A suction fan stands in the hollow lid of a scrubber's dirty-water tank, over an opening in the lid's underside. Something has to close that opening from below and carry the fan.

Origin: the fan's axis; x to the left, y to the rear. The opening is scalloped, 78 mm in radius, with one more round cut of 45 mm radius at (50, 62). The lid has M5 threads at (-64, 64), (-64, -64), (64, -64), (107, 62) and (17, 109). They are inserts moulded into polyethylene, whose distances hold to 0.7 mm plus 0.5 % and grow by 0.45 % in 30 K. The fan has three M5 threads on a 56 mm radius, at 90°, 210° and 330°. Its intake tube below has a 40 mm bore. A foam seal lies between this part and both lid and fan, with a spacer 8 mm in diameter and 3.4 mm high round each screw. The tank's own seal leaves x free to ±122 and y from -107. Weight and vacuum pull down with 260 N. Wet, foaming air; 800 a year.

The foam needs something flat and stiff to press on it, and wet air mustn't rust it: 3 mm stainless 304, laser-cut, with no bends and no coating.

The outline follows the opening with about 20 mm of land for the foam: a disc of 196 mm, and a lobe of 66 mm radius round the extra cut, joined by straight tangents. It reaches x = 116 and y = -98, inside the tank's seal.

The centre hole is 40 mm, the same as the intake tube, so there is no step in the air's way. Five slots and three 5.5 mm holes do the rest. The slots lie under the lid's threads, about 12 mm outside the opening's edge, where their screws press the foam evenly. The holes take the screws that clamp intake tube, plate and fan together. The 260 N comes to 52 N for each of the five lid screws, little for threads in a plastic lid.

Round holes would be too tight for the five lid screws. The lid's threads lie up to 212 mm apart, and over that length they can stray by 1.8 mm from the mould and by 1 mm more in 30 K of warmth; 5.5 mm holes would allow M5 screws 0.5 mm. So the slots are 6 mm wide and 9 mm long overall, and point at the fan's axis: they allow 2 mm each way, where the farthest thread, 124 mm out, needs up to 1.9 mm, and the 8 mm spacers still bear on their edges.

The part in CadQuery (millimetres):

```python
"""Fan plate."""

import math
import cadquery as cq

CLEAR = {3: 3.4, 4: 4.5, 5: 5.5, 6: 6.6, 8: 9, 10: 11}  # ISO 273 medium
FAN_PLATE_D = 196
HORN_CUT, HORN_LOBE = (50, 62), 66  # one more cut lets the fan's outlet in
FAN_PLATE_T = 3
FAN_PLATE_SLOT = 9, 6  # the lid's inserts stray and grow along them; narrower than the spacers, which bear on their edges
SEAT_R = 20


def polar(radius, angle, centre=(0, 0)):
    return centre[0] + radius * math.cos(math.radians(angle)), centre[1] + radius * math.sin(math.radians(angle))


def ring(radius, count, first=0, centre=(0, 0)):
    return [polar(radius, first + 360 * k / count, centre) for k in range(count)]


FAN_HOLES, FAN_PLATE_HOLES = ring(56, 3, 90), ring(90, 4, 45)[1:] + [polar(HORN_LOBE - 9, a, HORN_CUT) for a in (0, 125)]


def fan_plate_outline():
    reach, heading = math.hypot(*HORN_CUT), math.degrees(math.atan2(HORN_CUT[1], HORN_CUT[0]))
    spread = math.degrees(math.acos((FAN_PLATE_D / 2 - HORN_LOBE) / reach))
    large = [polar(FAN_PLATE_D / 2, heading + a) for a in (spread, 180, -spread)]
    small = [polar(HORN_LOBE, heading + a, HORN_CUT) for a in (-spread, 0, spread)]
    return (
        cq.Workplane("XY")
        .moveTo(*large[0])
        .threePointArc(*large[1:])
        .lineTo(*small[0])
        .threePointArc(*small[1:])
        .close()
    )


plate = (
    fan_plate_outline()
    .pushPoints([(0, 0)])
    .circle(SEAT_R)
    .pushPoints(FAN_HOLES)
    .circle(CLEAR[5] / 2)
    .pushPoints([cq.Location((x, y, 0), (0, 0, 1), math.degrees(math.atan2(y, x))) for x, y in FAN_PLATE_HOLES])
    .slot2D(*FAN_PLATE_SLOT)  # they point at the fan's axis
    .extrude(FAN_PLATE_T)
)

result = plate
```
